Between an aircraft brush block and its upright bracket there is a 0.8 mm space to fill, so that the brushes line up with their slip rings. Taking the midpoint between the two No. 8 clamping screws as datum, the screws are 33 mm apart, and the block's flat back reaches 22 mm to the left, 24 mm to the right, 14.5 mm up and 33.5 mm down. The part moves with the block, up to 1 mm down from here, and the bracket's bend braces begin 36 mm below the datum. Each screw clamps with about 1.8 kN, and friction through the part must hold a 100 N sideways pull. Rain reaches the joint. We need 300 a year, and other thicknesses from 0.3 to 1.3 mm should be easy to make to the same outline.

A flat leaf of 5052-H32 aluminium fills the space. It stands up to rain and doesn't creep under the screws as a plastic packing would. Laser cutting needs no tool, so another thickness is only another sheet. Tumbling takes off the burr, which would otherwise hold the faces apart and spoil the friction.

The leaf is 43 × 40 mm, from 10 mm above the screws to 30 mm below, so all its edges stay behind the block. At the bottom of the travel it still clears the bracket's braces by 5 mm. The broad area keeps the block from rocking about the screws.

The holes are round, 4.5 mm for 4.17 mm screws: the leaf travels with the block, so it needs no slots. The corners have a 2 mm radius.

CAD program (FreeCAD, mm):

```python
"""Shim."""

import FreeCAD as App
import Part
from FreeCAD import Vector

MOUNT_X = 16.5
MOUNT_HOLE = 4.5
SHIM_W, SHIM_H, SHIM_T, SHIM_R, SHIM_TOP = 43, 40, 0.8, 2, 10

shim = Part.makeBox(SHIM_W, SHIM_H, SHIM_T, Vector(-SHIM_W / 2, SHIM_TOP - SHIM_H, 0))
upright = [e for e in shim.Edges if abs(e.tangentAt(e.FirstParameter).z) > 0.99]
shim = shim.makeFillet(SHIM_R, upright)
holes = [
    Part.makeCylinder(MOUNT_HOLE / 2, SHIM_T, Vector(x, 0, 0))
    for x in (-MOUNT_X, MOUNT_X)
]

result = shim.cut(holes)
Part.show(result)
```
